The underside of an 83 g camera drone has a hatch over its video board, and the cover for it must let cooling air in, let a sensor look down and carry a foil antenna of 15 by 4.6 mm inside; the drone may land with its whole weight, 0.8 N, on a stone under the cover. Put the datum at the body's centre on the frame's mating face, with y toward the tail and depth downward: the frame's recess is 28.8 mm wide from y -26 to 33.2 with 4.2 mm corners, pilot holes for 1.4 mm screws (heads 2.7 mm across, 1.2 high) are at x ±10.8, y -20.8 and 28.5, the sensor's 4 mm barrel at y 14 ends at depth 2.9 and its body, 6 mm square, at depth 1.7, a connector 17.5 mm wide at y -16.4 to -12 reaches depth 1.4, and the ground is at depth 8.1. Plan for 100,000 covers a year.

I make the cover a shallow ABS tray whose openings all lie along the mould's pull, so it needs no slides.

It is 28.4 by 58.8 mm, 0.2 mm clear of the recess all round, and 3 mm deep, which leaves 5.1 mm to the ground. The wall is 1.1 mm, so the inside floor is at depth 1.9, half a millimetre below the connector and 0.2 mm below the sensor's body. A stone that bears the drone's 0.8 N beside the sensor bends the floor by about 0.1 mm (a strip 14 mm wide less the 4.8 mm window, 1.1 mm thick, on a span of 24.7 mm, at 2200 MPa: 0.8 × 24.7³ / (48 × 2200 × 1.02) = 0.11), so it stays clear of the body. The barrel is not safe, though: it ends only 0.1 mm inside the cover's underside, so that bend brings it level, and a rounded stone right under the window bears on it even sooner. There the cover as drawn misses the landing on a stone. It needs a collar 1 mm deep round the window's underside, with a clear polycarbonate disc 0.5 mm thick cemented up against a ledge in its mouth; the disc then lies 0.6 mm below the barrel, and the collar is 4.1 mm off the ground. The sides slope at 20° and the lower edge is rounded, so the cover slides over small obstacles.

Seven slots, each 24 by 1.4 mm on a 2.8 mm pitch, lie under the board and open about 230 mm². The sensor has a 4.8 mm window, 0.4 mm clear of its barrel.

Four bosses, 5.1 mm across, rest on the frame. Each has a 3.2 mm counterbore 1.9 mm deep, so the screw heads stay 0.7 mm inside the surface and don't scratch a table. The antenna fits between the rear pair with 0.7 mm to spare on each side.

The model, in FreeCAD:

```python
"""Belly cover. Here z points up from the ground, so the frame's mating face is at z = 8.1 and a depth is 8.1 - z."""

import math
import FreeCAD as App
import Part
from FreeCAD import Vector

BILGE_Z = 8.1
BELLY_SCREWS = [(x, y) for x in (-10.8, 10.8) for y in (-20.8, 28.5)]
BELLY_W, BELLY_Y, BELLY_Z, BELLY_R, BELLY_SLOPE, BELLY_WALL = 28.4, (-25.8, 33), 5.1, 4, 20, 1.1
BELLY_HOLE_D = 1.8
BELLY_HEAD_D = 3.2
VENTS, VENT_PITCH, VENT_W, VENT_Y = 7, 2.8, 1.4, (-17, 7)
FLOW_AT = (0, 14)
UP = Vector(0, 0, 1)


def pad(width, span, radius, z):
    """A rounded rectangle about the centre line, from span[0] to span[1] in y."""
    x, low, high = width / 2 - radius, span[0] + radius, span[1] - radius
    arcs = []
    for i, (cx, cy) in enumerate([(x, high), (-x, high), (-x, low), (x, low)]):
        circle = Part.Circle(Vector(cx, cy, z), UP, radius)
        arcs.append(Part.ArcOfCircle(circle, i * math.pi / 2, (i + 1) * math.pi / 2))
    edges = []
    for i, arc in enumerate(arcs):
        edges.append(arc.toShape())
        edges.append(Part.LineSegment(arc.EndPoint, arcs[(i + 1) % 4].StartPoint).toShape())
    return Part.Wire(edges)


def tapered_pad(width, span, radius, height):
    """A pad from the mating face down, drawn in by the belly's slope."""
    draw = height * math.tan(math.radians(BELLY_SLOPE))
    top = pad(width, span, radius, BILGE_Z)
    bottom = pad(width - 2 * draw, (span[0] + draw, span[1] - draw), radius - draw, BILGE_Z - height)
    return Part.makeLoft([top, bottom], True, True)


def vent(x, z, height):
    """A slot along y with round ends."""
    r = VENT_W / 2
    low, high = VENT_Y[0] + r, VENT_Y[1] - r
    a, b = Vector(x + r, low, z), Vector(x + r, high, z)
    c, d = Vector(x - r, high, z), Vector(x - r, low, z)
    wire = Part.Wire([
        Part.LineSegment(a, b).toShape(),
        Part.Arc(b, Vector(x, VENT_Y[1], z), c).toShape(),
        Part.LineSegment(c, d).toShape(),
        Part.Arc(d, Vector(x, VENT_Y[0], z), a).toShape(),
    ])
    return Part.Face(wire).extrude(Vector(0, 0, height))


def make_belly_cover():
    depth, inset = BILGE_Z - BELLY_Z, BELLY_WALL / math.cos(math.radians(BELLY_SLOPE))

    bosses = []
    for x, y in BELLY_SCREWS:
        boss = Part.makeCylinder(2.55, depth - 0.5, Vector(x, y, BELLY_Z + 0.5))
        if x < 0:
            # keep the cylinder's seam inside the side wall
            boss.rotate(Vector(x, y, 0), UP, 180)
        bosses.append(boss)

    room = tapered_pad(BELLY_W - 2 * inset, (BELLY_Y[0] + inset, BELLY_Y[1] - inset), BELLY_R - inset, depth - BELLY_WALL)
    room = room.cut(bosses)

    part = tapered_pad(BELLY_W, BELLY_Y, BELLY_R, depth)
    part = part.makeFillet(0.6, [e for e in part.Edges if abs(e.CenterOfMass.z - BELLY_Z) < 0.001])
    part = part.cut(room)

    z = BELLY_Z - 1
    holes = [vent((i - (VENTS - 1) / 2) * VENT_PITCH, z, 5) for i in range(VENTS)]
    holes.append(Part.makeCylinder(2.4, 5, Vector(FLOW_AT[0], FLOW_AT[1], z)))
    holes += [Part.makeCylinder(BELLY_HOLE_D / 2, 5, Vector(x, y, z)) for x, y in BELLY_SCREWS]
    part = part.cut(holes)

    heads = [Part.makeCylinder(BELLY_HEAD_D / 2, depth - BELLY_WALL + 1, Vector(x, y, z)) for x, y in BELLY_SCREWS]
    return part.cut(heads)


result = make_belly_cover()
Part.show(result)
```
